People on the floor need to see whether an overhead breaker is ON or OFF, even at a station whose handle has been taken away. This indicator turns with the station's hub, against marks on the wall. Positions are from the hub's axis, with the part at OFF.
- Behind it: a hub flange 38 across, its face 1.7 off the wall.
- In front: a steel bracket 38 wide, from 19 below the axis to 27 above.
- Two M5 screws, 12 left and right of the axis, clamp all three. An M6 screw passes through the centre.
- It turns 28 degrees clockwise to ON, then up to 2 more; from OFF it can go 5 the other way.
- A fixed padlock tab stands 31 above the axis, from 2 to 19 on the right.
- The mark must show beside the bracket and move at least 20 mm.
- It carries no load beyond the clamping. Indoors; 4,000 needed yearly.

A flat plate between hub and bracket needs no fixings of its own: the two M5 screws that are already there clamp it, and it follows the hub with or without a handle. It is laser cut from 2.5 mm S355 and zinc plated, with no bends.

The tip reaches 49 mm to the left of the axis, about 30 mm past the bracket's edge. Over 28 degrees it moves some 24 mm, enough to tell the two positions apart. 

The rest of the outline keeps within the bracket's 38 mm width and its height, from 19 below to 27 above, so from the front only the tip shows. All corners are rounded to 1 mm.

The screw holes are 5.2 mm, close on M5, which keeps the tip true to the hub. The 6.6 mm centre hole clears the handle's screw.

The part in FreeCAD (millimetres):

```python
"""Pointer."""

import FreeCAD as App
import Part
from FreeCAD import Vector

STRAP = 2.5
CLEAR = {4: 4.5, 5: 5.5, 6: 6.6}  # clearance holes
HUB_SCREWS = 24
HUB_HOLE = 5.2
BRACKET_W = 38
BRACKET_UP = 27
BRACKET_DOWN = 19
POINTER_TIP = (-50, 7)


def hub_holes():
    """Holes for a hub's two bolts and for the handle's centre screw."""
    holes = [Part.makeCylinder(HUB_HOLE / 2, STRAP + 2, Vector(x, 0, -1)) for x in (-HUB_SCREWS / 2, HUB_SCREWS / 2)]
    holes.append(Part.makeCylinder(CLEAR[6] / 2, STRAP + 2, Vector(0, 0, -1)))
    return holes


half = BRACKET_W / 2
points = [POINTER_TIP, (-half, -BRACKET_DOWN), (half, -BRACKET_DOWN), (half, BRACKET_UP), (-HUB_SCREWS / 2, BRACKET_UP)]
outline = Part.makePolygon([Vector(x, y, 0) for x, y in points + points[:1]])
pointer = Part.Face(outline).extrude(Vector(0, 0, STRAP))
pointer = pointer.makeFillet(1, [e for e in pointer.Edges if e.BoundBox.ZLength > STRAP / 2])
for hole in hub_holes():
    pointer = pointer.cut(hole)

result = pointer
Part.show(result)
```
